Air leaks back round a cooling fan that sits inside the end of a sheet-metal duct. Stop that leak with a part on the fan's inlet face.

Sizes are from the fan's axis. The fan frame is 120 mm square with a 115.6 mm bore and a 54 mm hub. The duct's side walls are at ±63, its roof is 61.5 above and the floor 62.5 below. The duct reaches 16.5 mm past the fan's inlet face. Fan and part go in together from the rear, blind, as the rear panel is fitted, so the part must bear brushing against sheet edges.

Nothing may cover the bore. The air is room air warmed by a heat sink, and the pressure is that of one axial fan. 1,500 instruments a year, one in each.

Without a collar, the gap round the frame is 126 x 124 - 120 x 120 = 1,224 mm², about 15% of the fan's open ring of 8,200 mm². A flat sheet of very soft silicone foam, 3 mm thick and glued to the inlet face, closes most of it. Foam gives way when the fan is pushed in blind; a metal or hard plastic collar would catch on the duct's edge.

The outline is 126 x 123 mm, touching the side walls and the roof. It is symmetrical about the fan's axis, so it can be glued on either way up. That leaves a 1 mm slit at the floor, 126 mm² or about 1.5% of the open ring, which we accept.

The hole is 115.6 mm, equal to the fan's bore. The narrowest web, above and below it, is 3.7 mm, wide enough to cut cleanly with a steel-rule die and to handle without tearing.

The part in build123d (millimetres):

```python
"""Fan collar. Keeps the air from turning back between fan and duct."""

from build123d import *

THIN = 1.5
DUCT_X = 63
DUCT_TOP = 137.5
FAN_BORE = 115.6
FAN_Z = (74.5, 423)
CUT = Mode.SUBTRACT


def circles(d, places, mode=CUT):
    with Locations(*places):
        Circle(d / 2, mode=mode)


def windows(size, places=((0, 0),), r=1, mode=CUT):
    with Locations(*places):
        RectangleRounded(*size[:2], r, mode=mode)


outer = (2 * DUCT_X, 2 * (DUCT_TOP - THIN - FAN_Z[0]))
inner = None
t = 3
r = 2
holes = [(0, 0)]
d = FAN_BORE

with BuildPart() as ring:
    with BuildSketch():
        RectangleRounded(*outer[:2], r)
        if inner:
            windows(inner, r=max(r - (outer[0] - inner[0]) / 2, 1))
        if holes:
            circles(d, holes)
    extrude(amount=t)

result = ring.part
```
